Inside a transformer's oil tank, a copper bar from each outer 400 V coil has to be joined to a terminal stem that hangs from the cover. The bar stands on the core and the stem moves with the cover, so the joint must give.

Datum: the bar's M12 bolt, which runs front to back.
- The bar is 40 mm wide and ends 20 mm above its bolt.
- The stem's M12 bolt is parallel, 139 mm sideways and 97 mm higher. It may end up 5 mm above or below that.
- The stem's flat rear face lies 5 mm in front of the bar's front face. The stem ends 20 mm below its bolt.
- A wooden beam lies 23 mm below the lower bolt; the stem thickens 24 mm above the upper one.
- Current: 455 A continuous, 11.4 kA for 2 s.
- Oil at up to 100 °C.
- The left-hand side mirrors the right, and one part should serve both: 800 a year.

A solid bar would pass the current but force the cover's movement into the terminal's porcelain. This link is a pack of 25 soft copper leaves, each 0.2 mm thick, that bend separately. They are pressed solid only at the bolted palms, which are then punched 13.5 mm for M12 and tinned.

The pack is 40 x 5 mm: as wide as the bar, and as thick as the step between the two faces. That gives 455 / 200 = 2.3 A/mm². A short circuit brings 57 A/mm², which warms copper by about 41 K in 2 s.

Seen from the front it is an L. A foot 179 mm long covers the 139 mm sideways, and an upright leads to the stem. Halfway up, the upright bows out by about 21 mm. This stores some 16 mm of spare length, so 5 mm of movement merely flattens or deepens the bow.

The palms reach 20 mm past each bolt, short of the beam and of the stem's thicker part. Both lie in one plane, so the link turned half round fits the other side.

The part in CadQuery (millimetres):

```python
"""Side link, as it stands on the right-hand side: X to the right, Y to the back, Z up.

The origin is level with the bar's bolt and straight below the stem's; the bar's bolt is at x = 139.
"""

from math import hypot
import cadquery as cq

SQUEEZED = 0.8
GASKET_T = 5
GASKET_GAP = GASKET_T * SQUEEZED
CLEAR = {3: 3.4, 5: 5.5, 6: 6.6, 8: 9, 10: 11, 12: 13.5}
RIM_Z = 1032
RIM_T = 6
RIM_TOP = RIM_Z + RIM_T
COVER_T = 8
COVER_Z = RIM_TOP + GASKET_GAP
COVER_TOP = COVER_Z + COVER_T
LV_PITCH = 145
LV_CUSHION_T = 2
LV_INNER_H = 26
LV_SEAT_DEEP = 8
LV_INNER_Z = -COVER_T - LV_CUSHION_T - LV_INNER_H
STEM_Z = LV_INNER_Z + LV_SEAT_DEEP
PADDLE_BOLT_DROP = 40
LIMB_PITCH = 284
BAR_W, BAR_T = 40, 5
LINK_BOLT_Z = 885
LINK_BOW = 24
LINK_PALM = 24
PADDLE_BOLT_Z = COVER_TOP + STEM_Z - PADDLE_BOLT_DROP
LINK_RISE = PADDLE_BOLT_Z - LINK_BOLT_Z
LINK_PATH = [(0, -BAR_W / 2), (0, LINK_PALM), (LINK_BOW, LINK_RISE / 2), (0, LINK_RISE - LINK_PALM), (0, LINK_RISE + BAR_W / 2)]


def strip(path, width, thickness, radius):
    """A strip that follows a centre line in the YZ plane, with this inside radius at each bend."""
    normals = [((a[1] - b[1]) / hypot(b[0] - a[0], b[1] - a[1]), (b[0] - a[0]) / hypot(b[0] - a[0], b[1] - a[1])) for a, b in zip(path, path[1:])]
    faces = {1: [], -1: []}
    bends = []
    for (x, y), m, n in zip(path, normals[:1] + normals, normals + normals[-1:]):
        reach, turn = thickness / 2 / (1 + m[0] * n[0] + m[1] * n[1]), m[0] * n[1] - m[1] * n[0]
        for side, corners in faces.items():
            corner = (x + side * reach * (m[0] + n[0]), y + side * reach * (m[1] + n[1]))
            corners.append(corner)
            if turn:
                bends.append((corner, radius if side * turn > 0 else radius + thickness))

    body = cq.Workplane("YZ").polyline(faces[1] + faces[-1][::-1]).close().extrude(width / 2, both=True)
    for (y, z), size in bends:
        body = body.edges("|X").edges(cq.selectors.NearestToPointSelector((0, y, z))).fillet(size)
    return body


run = LIMB_PITCH - LV_PITCH

holes = (
    cq.Workplane("XZ")
    .pushPoints([(run, 0), (0, LINK_RISE)])
    .circle(CLEAR[12] / 2)
    .extrude(BAR_W, both=True)
)

link = (
    strip(LINK_PATH, BAR_W, BAR_T, BAR_T)
    .union(cq.Workplane("XY").box(run + BAR_W, BAR_T, BAR_W).translate((run / 2, 0, 0)))
    .cut(holes)
)

result = link
```
